The base of an industrial robot needs a plate with its electrical and load ratings, readable for the life of the machine.

- It sits on the base's painted iron drum, centred 108 mm above the base's underside. The drum's radius there is 209.5 mm, and its wall leans inward by 1.4°.
- The plain wall leaves 120 mm along the drum, and ends 150 mm above the underside.
- The text needs at least 100 × 65 mm.
- Cement dust settles on it and is wiped off. The drum must not be drilled, because its inside is closed to dust.
- 600 a year.

Since the drum may not be drilled, the plate is glued and has no holes. It must therefore lie close to the curve without springing off.

It is laser-cut from 0.5 mm 5052-H32 sheet, which rolls easily, and is then rolled to the drum's 209.5 mm radius. Bent only that far, the sheet would spring back flat: its surface bears 70,000 × 0.25 / 209.5 = 84 MPa, and it yields at about 190 MPa. The rolls are therefore set to a radius of about 50 mm, and a first piece is checked against the drum's radius. At 110 mm along the curve and 74 mm high it holds the text with a margin. Its top edge comes to 108 + 37 = 145 mm, below the end of the plain wall.

The drum is slightly conical, but the plate is rolled as a plain cylinder and set at the wall's lean. Over 74 mm of height the drum's radius changes by only about 0.9 mm either way. The mismatch across the plate is a few hundredths of a millimetre, which the glue fills. Anodising gives a hard surface for wiping. It is done after rolling, which would craze the oxide, and the text is dyed into the oxide before it is sealed, so that wiping doesn't wear it off. The dust must be wiped off dry, because wet cement is alkaline and attacks the oxide.

The model, in CadQuery:

```python
"""Rating plate. Rolled to the drum: it starts along +x and curves down toward -z.

On the robot, y points up the drum. The origin is on the glued face, at the middle of the plate's first edge, 108 above the base's underside.
"""

import math
import cadquery as cq

FOOT_PAD = 6
BASE_DRUM = [(0, FOOT_PAD), (212, FOOT_PAD), (208, 172, 28), (140, 192, 8), (138, 230, 4), (0, 230)]
RATING_PLATE, RATING_PLATE_AT = (110, 74, 0.5), (177, 108)  # on the drum: along it, high, thick; angle and height

DRUM_LEAN = math.degrees(math.atan2(BASE_DRUM[1][0] - BASE_DRUM[2][0], BASE_DRUM[2][1] - FOOT_PAD))
RATING_PLATE_R = BASE_DRUM[1][0] - (RATING_PLATE_AT[1] - FOOT_PAD) * math.tan(math.radians(DRUM_LEAN))
RATING_PLATE_ANGLE = math.degrees(RATING_PLATE[0] / (RATING_PLATE_R + RATING_PLATE[2] / 2))

_, high, thick = RATING_PLATE
plate = (
    cq.Workplane("YZ")
    .center(0, thick / 2)
    .rect(high, thick)
    .revolve(RATING_PLATE_ANGLE, (0, -RATING_PLATE_R - thick / 2), (1, -RATING_PLATE_R - thick / 2))
)

result = plate
```
